Four supports carry a round plate over the floor of a robot's fog head. Datum: the head's axis, on the inside of the floor.

- The floor is a 2.5 mm ASA shell with a 4.5 mm hole for each support, 57 mm from the axis.
- The plate's underside lies 43.5 mm above it. An M4 screw comes up through floor and support into what stands on the plate.
- A liquid bath, 102 mm across, hangs from the plate on the head's axis. The supports must not touch it.
- During assembly the supports have to stay in place before the plate is on.
- Load: the screw's clamping, and up to 50 N each from a push on the head.

That makes 800 supports a year.

A plain sleeve is enough: it sets the height and lets the screw clamp without bending the thin floor. It is drilled and parted from ABS rod, 43.5 mm long. ABS can be solvent-bonded to the ASA floor, so the four sleeves stay put while the plate is lowered on.

The bath limits the diameter. Its wall is 51 mm from the axis and the screw 57 mm, so 10 mm outside leaves 1 mm between them. The 4.5 mm bore clears the M4 screw all the way.

The end face is then 63 mm², and 50 N presses on it with 0.8 MPa, on top of the screw's clamping.

The model, in CadQuery:

```python
"""Bowl boss."""

import cadquery as cq

HEAD_WALL = 2.5
DISC_Z = 46
HEAD_BOSS_D = 10
CLEAR = {3: 3.4, 4: 4.5, 5: 5.5, 6: 6.6}

d = HEAD_BOSS_D
length = DISC_Z - HEAD_WALL
bore = CLEAR[4]

result = cq.Workplane("XY").circle(d / 2).circle(bore / 2).extrude(length)
```
